- Closes the open end of a landing skid on a small quadcopter, and covers its sawn edge so that it can't scratch floors or fingers.
- Skid: aluminium tube, 8.5 mm outside and 7.5 mm inside, cut square.
- A foam foot, 19.5 mm across, is stretched over the tube and ends flush with it.
- Nothing else stands inside the tube within 50 mm of the end.
- It goes in by hand, without glue, and must stay in through hard landings and knocks.
- Used on floors and dry grass. 200,000 are needed a year.

The plug must go in by thumb and resist coming out, so I mould it in soft TPE with two rings. Its body is 7.58 mm across, a light squeeze in the 7.5 mm bore. The rings stand out a further 0.2 mm all round. Each slopes gently toward the tip and steeply toward the head, so it enters more easily than it leaves. The end tapers to 6.7 mm to find the tube.

A 9.5 mm head covers the sawn edge and laps the foam by 0.5 mm. It is 1.6 mm thick, with a rounded rim.

The inside is hollow from the tip. That leaves about 1.4 mm of rubber in both wall and head, so the plug cools evenly and the body can give as it enters. The same softness lets the rings strip from a plain mould without slides.

The part in FreeCAD (millimetres):

```python
"""End plug."""

import math
import FreeCAD as App
import Part
from FreeCAD import Vector

DRAFT = 1
SKID_D = 8.5
SKID_WALL = 0.5
PLUG_D, PLUG_H, PLUG_L = 9.5, 1.6, 6
PLUG_RINGS, PLUG_RING_H = (-1.8, -4), 0.2


def slope(degrees):
    return math.tan(math.radians(degrees))


def boss(d, z0, z1, draft):
    """A drafted boss or bore on the z axis: d across at z0, wider toward z1."""
    height = abs(z1 - z0)
    return Part.makeCone(d / 2, d / 2 + height * slope(draft), height, Vector(0, 0, z0), Vector(0, 0, z1 - z0))


def turned(points):
    """A solid of revolution about z, from (radius, height) points."""
    profile = Part.makePolygon([Vector(r, 0, z) for r, z in points + points[:1]])
    return Part.Face(profile).revolve(Vector(0, 0, 0), Vector(0, 0, 1), 360)


def level_edges(part, z):
    return [e for e in part.Edges if abs(e.BoundBox.ZMin - z) < 1e-3 and e.BoundBox.ZLength < 1e-3]


grip = SKID_D / 2 - SKID_WALL + 0.04
barbs = [point for z in PLUG_RINGS for point in ((grip, z + 0.4), (grip + PLUG_RING_H, z), (grip, z - 1))]
plug = turned([(0, PLUG_H), (PLUG_D / 2, PLUG_H), (PLUG_D / 2, 0), (grip, 0), *barbs, (grip - 0.45, -PLUG_L), (0, -PLUG_L)])
plug = plug.makeFillet(1, level_edges(plug, PLUG_H))
plug = plug.cut(boss(2 * grip - 2.8, 0.2, -PLUG_L, DRAFT))

result = plug
Part.show(result)
```
